- Keeps a needle cage on its eccentric, and passes the end thrust of a tapered bearing into the eccentric's side face.
- Shaft: journal of 25.02 mm, which is the datum axis. The washer slides over it and turns with it.
- One side: the eccentric, 38 mm across and 2 mm off the axis, with the cage round it. The cage's ring is 42.5 to 51.5 mm across, centred on the eccentric.
- Other side: the bearing cone's back face, 39 mm across, 1.5 mm from the eccentric.
- Room: it must stay within 52 mm, or it reaches over the face of the orbiting disc beside it.
- The cage rubs on it at about 540 r/min, in grease.
- 3,600 a year.

The cage rubs on one face while the bearing presses on the other, so the washer has to be hard and flat. It is cut from 2 mm sheet of O1 tool steel, hardened to 60 HRC and ground to 1.5 mm.

The outside follows from the cage's offset. On the side of the throw, the cage's ring starts 21.25 + 2 = 23.25 mm from the shaft's axis. At 49 mm across, the washer reaches 24.5 mm and still covers about 1 mm of it there. It also stays 1.5 mm short of the disc's face.

The 25.3 mm bore slips over the journal with 0.28 mm of play. It needs no closer fit, because the washer locates nothing sideways.

The model, in CadQuery:

```python
"""Crank washer."""

import cadquery as cq

WASHER_BORE, WASHER_OD, WASHER_T = 25.3, 49, 1.5

result = (
    cq.Workplane("XY")
    .circle(WASHER_OD / 2)
    .circle(WASHER_BORE / 2)
    .extrude(WASHER_T)
)
```
